On top of a wheelchair's hull, a cover must hide the control box and leave the seat's lifting gear free to move. Dimensions in mm: forward from the rear leg pivots, up from the deck.

- Fixing: M5 threads in the deck at x = -307 and 190, each 110 from the middle.
- Control box: x from -10 to 164, 130 to each side, 64 high as far as x = 110, then falling at 45°.
- Lifting gear: it rises through the cover behind x = -31, within 85 of the middle.
- The seat's 16 mm cross shaft rests at x = -72, height 102. It reaches out past both sides, and swings up and back as the seat lifts.
- With the seat down, its legrest hangs over the cover's front, as low as height 104 at x = 84.
- Sun, rain, and knocks from shoes. The control box is sealed and the hull drains, so rain may fall through.
- 300 a year, so tooling must stay cheap.

A shell this large at 300 a year is vacuum formed over a single mould and then routed. ASA keeps its colour and toughness in sunlight. The wall is 3 mm.

Forming wants slopes and round edges. The flanks lean 4°, their edges have 18 mm radii, and the peak has one of 70 mm. The roof climbs forward to about 124 mm and falls at 45° along the control box, with almost 4 mm to spare; the legrest clears it by 3 mm. A ledge runs along the foot of both flanks. A flange all round takes the four screws; it is 16 mm wide behind, 15 in front and 10 beside the ledges.

The router then opens a well 184 mm wide, from the rear edge up to x = -18. The lifting gear has 7 mm at each side and 13 in front. A 24 mm wide saddle is cut across the whole cover down to height 90, so the cross shaft rests with 4 mm free beside and below it. Only the flanks join front and rear there, and a knock could start a crack from square corners, so the saddle's lower corners have radii of 6 mm; the shaft clears them by 5.4 mm.

The part in CadQuery (millimetres):

```python
"""Centre cover."""

import math
import cadquery as cq


def polar(radius, angle, origin=(0, 0)):
    return origin[0] + radius * math.cos(math.radians(angle)), origin[1] + radius * math.sin(math.radians(angle))


def aim(a, b):
    return math.degrees(math.atan2(b[1] - a[1], b[0] - a[0]))


RIGHT, LEFT = -1, 1
SHEET = 2
DECK = 116
BAR, BAR_SCREW_W = (20, 12), 110
DECK_BARS = [(x, DECK - SHEET - BAR[1] / 2) for x in (-307, 58, 190, -392)]
HUMP = [(-300, 0), (-297, 41), (51, 132), (183, 1)]
HUMP_W, HUMP_DRAFT, HUMP_EDGE, HUMP_PEAK_R, HUMP_WALL, HUMP_FLANGE, HUMP_LEDGE = 156, 4, 18, 70, 3, 16, (6, 22, 10)
WELL_FRONT, WELL_W, SADDLE, SADDLE_R = -18, 92, 24, 6
SEAT_PIVOT = (-72, 218)
CLEAR = {3: 3.4, 4: 4.5, 5: 5.5, 6: 6.6, 8: 9, 10: 11}


def outline(plane, points):
    """A polygon whose corners are rounded by their third number."""
    drawn = None
    for before, here, after in zip([points[-1], *points], points, [*points[1:], points[0]]):
        corner = cq.Vector(*here[:2])
        back = (cq.Vector(*before[:2]) - corner).normalized()
        on = (cq.Vector(*after[:2]) - corner).normalized()
        radius, half = (*here, 0)[2], back.getAngle(on) / 2
        reach = radius / math.tan(half)
        start, end = corner + back * reach, corner + on * reach
        drawn = drawn.lineTo(start.x, start.y) if drawn else plane.moveTo(start.x, start.y)
        if radius:
            crown = corner + (back + on).normalized() * (radius * (1 / math.sin(half) - 1))
            drawn = drawn.threePointArc((crown.x, crown.y), (end.x, end.y))
    return drawn.close()


def along(points, half_width):
    """A side view, extruded to both sides of the middle."""
    return outline(cq.Workplane("XZ", origin=(0, half_width, 0)), points).extrude(2 * half_width)


def across(points):
    """A front view, extruded over the whole length."""
    return outline(cq.Workplane("YZ", origin=(-400, 0, 0)), points).extrude(800)


def round_flanks(body, radius):
    return body.edges().filter(lambda e: abs(e.Center().y) > 100 and e.Center().z > -29).fillet(radius)


def hump(inset):
    """The centre cover's outer body, or with an inset its hollow."""
    def moved(a, b):
        return [polar(inset, aim(a, b) - 90, p) for p in (a, b)]

    def meet(first, second):
        (a, b), (c, d) = first, second
        share = ((c[0] - a[0]) * (d[1] - c[1]) - (c[1] - a[1]) * (d[0] - c[0])) / ((b[0] - a[0]) * (d[1] - c[1]) - (b[1] - a[1]) * (d[0] - c[0]))
        return a[0] + share * (b[0] - a[0]), a[1] + share * (b[1] - a[1])

    ground = [(0, 0), (1, 0)]
    lines = [ground, *(moved(a, b) for a, b in zip(HUMP, HUMP[1:])), ground]
    side = [(*meet(a, b), r and r - inset) for a, b, r in zip(lines, lines[1:], (0, HUMP_EDGE + 4, HUMP_PEAK_R, 0))]
    wide, high = HUMP_W - inset, 140
    narrow = wide - high * math.tan(math.radians(HUMP_DRAFT))
    rear, front = side[0][0], side[3][0]
    out, top, edge = HUMP_LEDGE

    # it runs along the foot of both flanks
    ledge = along(
        [
            (rear + 14 - 2.2, -30),
            (rear + 14 + 1.4, top - inset, edge - inset),
            (front - top + inset - 3, top - inset, edge - inset),
            (front + 27, -30),
        ],
        HUMP_W + 20,
    ).intersect(across([(-wide - out - 2.1, -30), (wide + out + 2.1, -30), (narrow + out, high), (-narrow - out, high)]))
    ledge = round_flanks(ledge, edge - 1 - inset)

    body = along([(rear - 2.2, -30), *side[1:3], (front + 30.2, -30)], HUMP_W + 10).intersect(
        across([(-wide - 2.1, -30), (wide + 2.1, -30), (narrow, high), (-narrow, high)])
    )
    body = round_flanks(body, HUMP_EDGE - inset)

    above_ground = cq.Workplane("XY").box(1000, 1000, 200, centered=(True, True, False))
    return body.union(ledge).intersect(above_ground)


def make_centre_cover():
    long = HUMP[3][0] - HUMP[0][0]
    flange = (
        cq.Workplane("XY", origin=(HUMP[0][0] + long / 2, 0, 0))
        .box(long + 2 * HUMP_FLANGE, 2 * (HUMP_W + HUMP_FLANGE), HUMP_WALL, centered=(True, True, False))
    )
    well = outline(
        cq.Workplane("XY"),
        [(-330, -WELL_W), (WELL_FRONT, -WELL_W, 30), (WELL_FRONT, WELL_W, 30), (-330, WELL_W)],
    ).extrude(140)
    # The saddle's lower corners are round, so that a knock starts no crack in the flanks
    saddle = (
        cq.Workplane("XY")
        .box(SADDLE, 4 * HUMP_W, 60)
        .edges("|Y")
        .fillet(SADDLE_R)
        .translate((SEAT_PIVOT[0], 0, SEAT_PIVOT[1] - DECK - SADDLE / 2 + 30))
    )
    screws = (
        cq.Workplane("XY")
        .pushPoints([(x, side * BAR_SCREW_W) for x in HUMP_SCREWS for side in (RIGHT, LEFT)])
        .cylinder(600, CLEAR[5] / 2)
    )
    return hump(0).union(flange).cut(hump(HUMP_WALL)).cut(well).cut(saddle).cut(screws)


HUMP_SCREWS = (DECK_BARS[0][0], DECK_BARS[2][0])

result = make_centre_cover()
```
